- Stands on the deck of a robot's carton clamp and holds the front end of an air cylinder.
- The cylinder's axis is level, 53 mm above the deck.
- Cylinder face, ISO 15552, bore 63: 45 mm spigot, four M8 threads on a 56.5 mm square, body 75 mm square.
- Deck: three M8 screws from below, in a row across the cylinder's axis, at 0 and ±17 mm.
- The cylinder pulls its rod in with 1,680 N, which presses its face against the bracket, once for every row of cartons.
- It rides on the arm, so it should be light.
- 1,200 a year, two to a clamp.

Since the cylinder pushes its face against the bracket, a plain upright plate will do, with no gusset. It is sawn from 90 × 15 mm flat bar in 6061-T6, 91 mm long, and weighs 249 g. The plate stands 38 mm above the cylinder's axis, and the cylinder's body 37.5 mm. A length of 125 mm would add 34 mm of idle plate on top, and 124 g that the arm would carry for nothing. A 45 mm bore takes the spigot, and four 9 mm holes take the cylinder's screws.

The force acts 53 mm above the foot: 1,680 × 0.053 = 89 N m. On the full 90 × 15 mm section that is 26 MPa. The three foot screws sit in the middle of the thickness, 7.5 mm from the edge it tips over, so they share 12 kN, or 4 kN each. Their threads are 17 mm deep and stop short of the bore. After drilling, the piece is tumbled to break its edges.

The model, in build123d:

```python
"""Cylinder bracket.

The origin is on the cylinder's axis, in the face that the cylinder presses against. y is up, z runs along the axis, and the deck is at y = -53.
GRIP_TOP and CYLINDER_Z are the heights of the deck and of the axis, both measured from the robot's tool flange above them.
"""

import math
from collections import namedtuple
from build123d import *

DRAFT = 1.5
STOCK = 3
LEAD = 1
PITCH = {3: 0.5, 4: 0.7, 5: 0.8, 6: 1, 8: 1.25, 10: 1.5, 12: 1.75, 16: 2, 20: 2.5, 24: 3}
CLEAR = {3: 3.4, 4: 4.5, 5: 5.5, 6: 6.6, 8: 9, 10: 11, 12: 13.5, 16: 17.5, 20: 22, 24: 28}
GRIP_TOP = -173
CYLINDER_Z = -120
CYLINDER_HOLES = 56.5
CYLINDER_BRACKET = (90, 91, 15)  # width, height, thickness; the top ends just above the cylinder's body


def grid(xs, ys):
    return [(x, y) for x in xs for y in ys]


def both(size):
    return -size, size


def face_y(y, side, x=0, z=0):
    return Plane((x, y, z), (1, 0, 0), (0, side, 0))


def face_z(z, side=1, x=0, y=0):
    return Plane((x, y, z), (1, 0, 0), (0, 0, side))


def belt(wheels, inset=0.0):
    """The outline of a belt laid anticlockwise round wheels (x, y, radius); a negative radius is a hollow."""
    wheels = [(Vector(x, y), r - inset) for x, y, r in wheels]
    ways = [math.atan2((b - a).Y, (b - a).X) - math.acos((ra - rb) / (b - a).length) for (a, ra), (b, rb) in zip(wheels, wheels[1:] + wheels[:1])]
    edges = []
    for k, wheel in enumerate(wheels):
        def on(angle, wheel=wheel):
            return wheel[0] + Vector(math.cos(angle), math.sin(angle)) * wheel[1]
        wrap = (ways[k] - ways[k - 1]) % math.tau - (math.tau if wheel[1] < 0 else 0)
        edges += [Edge.make_three_point_arc(on(ways[k - 1]), on(ways[k - 1] + wrap / 2), on(ways[k])), Edge.make_line(on(ways[k]), on(ways[k], wheels[(k + 1) % len(wheels)]))]
    return Wire(edges)


def corners(points):
    """The wheels that round the corners (x, y, radius) of an anticlockwise polygon."""
    wheels = []
    for before, (x, y, r), after in zip(points[-1:] + points, points, points[1:] + points[:1]):
        a, b = (Vector(p[0] - x, p[1] - y).normalized() for p in (before, after))
        centre = Vector(x, y) + (a + b).normalized() * (r / math.sin(math.radians(a.get_angle(b)) / 2))
        wheels.append((centre.X, centre.Y, r if b.cross(a).Z > 0 else -r))
    return wheels


def oblong(x0, x1, y0, y1, r):
    return corners([(x0, y0, r), (x1, y0, r), (x1, y1, r), (x0, y1, r)])


def slab(wheels, low, high, parting=None, edges=(0, 0), along="y", draft=DRAFT):
    """An outline drawn out along y (outline in x, z) or z, drafted away from the parting, with rounded end edges."""
    def level(h):
        inset = 0 if parting is None else abs(h - parting) * math.tan(math.radians(draft))
        wire = belt(wheels, inset) if len(wheels) > 1 else Wire.make_circle(wheels[0][2] - inset, Plane(wheels[0][:2]))
        return (Plane.XZ.offset(-h) if along == "y" else Plane.XY.offset(h)) * wire
    axis = Axis.Y if along == "y" else Axis.Z
    if parting is None:
        body = Solid.extrude(Face(level(low)), axis.direction * (high - low))
    else:
        body = Solid.make_loft([level(h) for h in sorted({low, min(max(parting, low), high), high})], ruled=True)
    for end, radius in zip((0, -1), edges):
        if radius:
            body = body.fillet(radius, body.faces().sort_by(axis)[end].edges())
    return body


def spun(profile, plane=Plane.XY):
    """A solid of revolution about the plane's normal, from points (radius, height) or (radius, height, fillet)."""
    face = Face(Wire.make_polygon([(p[0], 0, p[1]) for p in profile]))
    for r, h, radius in (p for p in profile if len(p) == 3):
        face = face.fillet_2d(radius, [face.vertices().sort_by_distance((r, 0, h))[0]])
    return plane * Solid.revolve(face, 360, Axis.Z)


Facing = namedtuple("Facing", "plane d hole stock", defaults=(0, STOCK + 1))  # a flat ring, from a cored hole out to d
Bore = namedtuple("Bore", "plane d depth rough lead", defaults=(0, LEAD))  # rough: the hole that is there before
Groove = namedtuple("Groove", "plane d width bore")
Pocket = namedtuple("Pocket", "plane x y radius depth")  # a rectangle between two x and two y, with round corners
Flank = namedtuple("Flank", "plane length depth stock", defaults=(STOCK + 1,))  # a flat that the side of the mill cuts: along the plane's x, with the stock on its +y
Holes = namedtuple("Holes", "plane points d depth kind head", defaults=("clear", None))  # clear, ream, tap, tap through or fine tap through; head: counterbore d, height above the plane


def ream_stock(d):
    return 0.2 if d <= 13 else 0.5


def drilled_depth(holes):
    """How deep the drill's full diameter goes."""
    return holes.depth + (3 * PITCH[holes.d] if "tap" in holes.kind else 2 if holes.kind == "ream" else 0)


def cuts(features):
    """The solids that machined features take away."""
    solids = []
    for f in features:
        r = 0 if isinstance(f, (Pocket, Flank)) else f.d / 2
        if isinstance(f, Pocket):
            solids.append(f.plane * slab(oblong(*f.x, *f.y, f.radius), -f.depth, 0, along="z"))
        elif isinstance(f, Flank):
            solids.append(f.plane * Pos(-f.length / 2, 0, -f.depth) * Solid.make_box(f.length, f.stock, f.depth))
        elif isinstance(f, Facing):
            solids.append(Solid.make_cylinder(r, f.stock, f.plane))
        elif isinstance(f, Bore):
            mouth = [(r, -f.lead), (r + f.lead, 0)] if f.lead else [(r, 0)]
            solids.append(spun([(0, 0), (0, -f.depth), (r, -f.depth), *mouth], f.plane))
        elif isinstance(f, Groove):
            solids.append(Solid.make_cylinder(r, f.width, f.plane))
        else:
            core, deep = r - (PITCH[f.d] if f.kind == "tap" else ream_stock(f.d)) / 2, drilled_depth(f)
            bottom = [(core, -f.depth) if f.kind == "tap" else (r, -deep), (core, -deep), (0, -deep - 0.6 * core)] if f.kind in ("tap", "ream") else [(0, -f.depth)]
            top = [(0, f.head[1]), (f.head[0] / 2, f.head[1]), (f.head[0] / 2, 0)] if f.head else [(0, 0)]
            hole = spun([*top, (r, 0), (r, -f.depth), *bottom])
            solids += [f.plane * Pos(*p) * hole for p in f.points]
    return solids


UP = (Align.CENTER, Align.CENTER, Align.MIN)
BRACKET_FOOT = (-17, 0, 17)
BRACKET_BORES = [Bore(face_z(CYLINDER_BRACKET[2]), 45, CYLINDER_BRACKET[2]), Holes(face_z(CYLINDER_BRACKET[2]), grid(*[both(CYLINDER_HOLES / 2)] * 2), CLEAR[8], CYLINDER_BRACKET[2])]
BRACKET_TAPS = Holes(face_y(GRIP_TOP - CYLINDER_Z, -1, 0, CYLINDER_BRACKET[2] / 2), grid(BRACKET_FOOT, [0]), 8, 17, "tap")


def on(frame, plane):
    return frame * plane.location


size = CYLINDER_BRACKET
features = [*BRACKET_BORES, BRACKET_TAPS]
at = (0, GRIP_TOP - CYLINDER_Z + CYLINDER_BRACKET[1] / 2, 0)

with BuildPart() as piece:
    with Locations(at):
        Box(*size, align=UP)
    add(cuts(features), mode=Mode.SUBTRACT)

result = piece.part
```
